- Needed: 100 a year, for the drive that swings a tracked robot's flippers.
- Datum: the mating gear's inboard face; "out" is toward the side plate.
- Mating gear: 54 teeth, module 1.25, 10 mm wide, 45 mm away (45.07 at the end of a belt adjustment).
- Ratio: 3:1.
- Gearhead: face 16.5 mm inboard, with a 2 mm pilot. Its 10 mm shaft ends 6.5 mm out. The 3 mm key lies from 10.5 mm in to 5.5 mm out.
- Support bearing: 17 × 26 × 5, in the side plate, 17.5 to 22.5 mm out. The pocket's floor is 23 mm out.
- Clutch discs 58 mm across stand on both sides of the gear, on its axis.
- Load: a clutch slips at 45 N m on the gear. Speed is 16 rpm.
- The gear runs between dry friction linings, so no grease or oil may reach it.

The ratio and centres give 18 teeth of module 1.25. At clutch slip the tooth force is 45 N m / 33.75 mm = 1,330 N. Over the 10 mm of contact the root sees 1,330 / (10 × 1.25 × 0.31) = 340 MPa, which asks for hardened teeth. The pinion is turned and hobbed from 42CrMo4, its teeth hardened, its bore and journal ground. A bonded MoS2 film on phosphate does the work of grease.

The teeth are 11 mm wide, half a millimetre over each side of the gear.

The gearhead's shaft reaches only 7 mm into the teeth. A hub therefore runs 10 mm back toward the gearhead and takes in the whole key. It also holds an M3 set screw, opposite the keyway.

On the other side the hub continues to a 17 mm journal, so the pinion is held at both ends and the gearhead's shaft is spared the bending. The 19 mm hubs lie below the tooth roots, so the hob runs out freely, and they clear the clutch discs.

CAD program (FreeCAD, mm):

```python
"""Flipper pinion. z = 0 is the inboard end of its teeth, 0.5 inboard of the mating gear's inboard face; z points out, toward the side plate."""

import math
import FreeCAD as App
import Part
from FreeCAD import Vector

LEAD_IN = 0.5  # chamfer on bores, spigots and shaft ends
PINION_BEARING = (17, 26, 5)
MODULE = 1.25
BACKLASH = 0.1
PIVOT_PINION = 18
PINION_W = 11
PINION_L = 18
PINION_HUB = 19
PINION_TAIL = 10
PIVOT_SET = -5
PINION_END = PINION_L + PINION_BEARING[2]
MOTOR_SHAFT = 10
MOTOR_KEY_W, MOTOR_KEY_HUB = 3, 1.4
X, Z = Vector(1, 0, 0), Vector(0, 0, 1)


def polar(r, degrees):
    return Vector(r * math.cos(math.radians(degrees)), r * math.sin(math.radians(degrees)), 0)


def half_section(*runs):
    """Runs of (radius, z) that close round a turned piece's wall."""
    points = [Vector(r, 0, z) for run in runs for r, z in run]
    return Part.Face(Part.makePolygon(points + points[:1]))


def tooth_gap(teeth):
    """One gap of a 20 degree involute spur gear, about +x."""
    pitch = MODULE * teeth / 2
    base, tip, root = pitch * math.cos(math.radians(20)), pitch + MODULE, pitch - 1.25 * MODULE

    def involute(r):
        a = math.acos(min(base / r, 1))
        return math.degrees(math.tan(a) - a)

    def half(r):
        return math.degrees((math.pi * MODULE / 2 + BACKLASH) / 2 / pitch) - involute(pitch) + involute(r)

    low, beyond = max(base, root), tip + 0.2
    radii = (low, (low + tip) / 2, beyond)
    edges = [Part.makeLine(polar(root, half(low)), polar(root, -half(low)))]
    if low > root:
        edges.append(Part.makeLine(polar(root, -half(low)), polar(low, -half(low))))
    edges.append(Part.Arc(*[polar(r, -half(r)) for r in radii]).toShape())
    edges.append(Part.makeLine(polar(beyond, -half(beyond)), polar(beyond, half(beyond))))
    edges.append(Part.Arc(*[polar(r, half(r)) for r in radii[::-1]]).toShape())
    if low > root:
        edges.append(Part.makeLine(polar(low, half(low)), polar(root, half(low))))
    return Part.Face(Part.Wire(edges))


def gear_profile(teeth, face, bore, *hub, tail=0):
    """A gear blank's outside and bore as (radius, z), with its teeth from z = 0 to face; hub is the outside from there on, and tail a pinion's hub below them."""
    c, tip, length = LEAD_IN, MODULE * (teeth / 2 + 1), hub[-1][1] if hub else face
    below = [(PINION_HUB / 2 - c, -tail), (PINION_HUB / 2, c - tail), (PINION_HUB / 2, 0)] if tail else []
    return [*below, (tip, 0), (tip, face), *hub], [(bore / 2 + c, -tail), (bore / 2, c - tail), (bore / 2, length - c), (bore / 2 + c, length)]


PINION_JOURNAL = PINION_BEARING[0] + 0.01
PINION = (PINION_W, MOTOR_SHAFT + 0.01, (PINION_HUB / 2, PINION_W), (PINION_HUB / 2, PINION_L), (PINION_JOURNAL / 2, PINION_L),
          (PINION_JOURNAL / 2, PINION_END - LEAD_IN), (PINION_JOURNAL / 2 - LEAD_IN, PINION_END))


def gear(teeth, face, *rest, tail=0):
    outside, inside = gear_profile(teeth, face, *rest, tail=tail)
    blank = half_section(outside, inside[::-1]).revolve(Vector(), Z, 360)
    blank = blank.rotated(Vector(), Z, 180 / teeth)  # puts the seam in a tooth gap
    gap = tooth_gap(teeth).extrude(Z * face)
    # a tooth stands on +x
    return blank.cut([gap.rotated(Vector(), Z, (i + 0.5) * 360 / teeth) for i in range(teeth)])


teeth = PIVOT_PINION
set_screw = PIVOT_SET
tail = PINION_TAIL

wheel = gear(teeth, *PINION, tail=tail)
wheel = wheel.cut(Part.makeBox(MOTOR_SHAFT / 2 + MOTOR_KEY_HUB, MOTOR_KEY_W, 2 * PINION_END, Vector(0, -MOTOR_KEY_W / 2, -PINION_END)))
wheel = wheel.cut(Part.makeCylinder(3 / 2, PINION_HUB, Vector(0, 0, set_screw), -X))

result = wheel
Part.show(result)
```
